- Leads single sheets, up to 210 mm wide, from a paper tray into the first pair of rollers.
- Datum: the rollers' nip, x = 0, sheets arriving from negative x; the paper's line, z = 0.
- Lower roller: 38 mm, axis at z = -19.
- Feed wheel: 38 mm, 16 mm wide, touching the paper's line from above at x = -64.
- Separator wheel: 24 mm, 10 mm wide, below it, top at z = -0.1. Its holder's top is at z = -5. A flat on the holder, at x = -76.8, needs a face to keep it from turning.
- Cross bar: back face at x = -77, with M4 tapped holes at y = -80 and 80, z = -49.5.
- A rod ahead of it ends at x = -81.
- Load: paper, and the holder's light twist.
- 800 a year.

One bent sheet does both jobs: its top leads the paper, and its leg screws to the cross bar and steadies the holder. It is 1.5 mm DC01, laser-cut with one bend. Zinc is thin enough to leave the 0.2 mm gap between leg and holder free.

The top lies 1.5 mm under the paper's line, so the feed wheel clears it and the separator wheel stands 1.4 mm proud. It runs to x = -13. There its lower edge is 1.6 mm from the roller, and the sheet has only 13 mm left to cross unsupported. The width of 230 mm leaves 10 mm beside the widest sheet.

A window 19 mm wide lets the separator through. It runs on through the bend and a little way down the leg. The leg's two 5 mm holes give the M4 screws play for lining up.

The part in OpenSCAD (millimetres):

```openscad
// Apron. Leads the sheet from the tray to the first nip.

$fn = 96;
eps = 0.01;

SIDES = [-1, 1]; // front, rear
WIDE_HOLE = 5;
SHEET = 1.5; // thickness; also the bend's inside radius
FACE = 230;
FEED_X = -64;
TYRE_W = 16;
BRIDGE_X = -52;
BRIDGE_W = 50;
BRIDGE_T = 15;
BRIDGE_TOP = -42;
APRON_SCREW = 80;
BRIDGE_BACK = BRIDGE_X - BRIDGE_W / 2;
BRIDGE_MID = BRIDGE_TOP - BRIDGE_T / 2;
APRON_TOP = -1.5;

back = BRIDGE_BACK - SHEET;
bottom = BRIDGE_TOP - BRIDGE_T - 1;

function arc(centre, r, from, to, steps = $fn / 4) =
    [for (i = [0:steps])
        let (a = from + (to - from) * i / steps)
        centre + r * [cos(a), sin(a)]];

module apron() {
    bend = [back + 2 * SHEET, APRON_TOP - 2 * SHEET];
    rotate([90, 0, 0])
        linear_extrude(FACE, center = true)
            polygon(concat(
                [[back, bottom]],
                arc(bend, 2 * SHEET, 180, 90),
                [[-13, APRON_TOP], [-13, APRON_TOP - SHEET]],
                arc(bend, SHEET, 90, 180),
                [[back + SHEET, bottom]]
            ));
}

// the separator wheel's window runs through the bend
module window() {
    translate([FEED_X + 10 - 30, -(TYRE_W + 3) / 2, -8])
        cube([30, TYRE_W + 3, 8]);
}

module holes() {
    for (side = SIDES)
        translate([back - eps, side * APRON_SCREW, BRIDGE_MID])
            rotate([0, 90, 0])
                cylinder(d = WIDE_HOLE, h = SHEET + 2 * eps);
}

difference() {
    apron();
    window();
    holes();
}
```
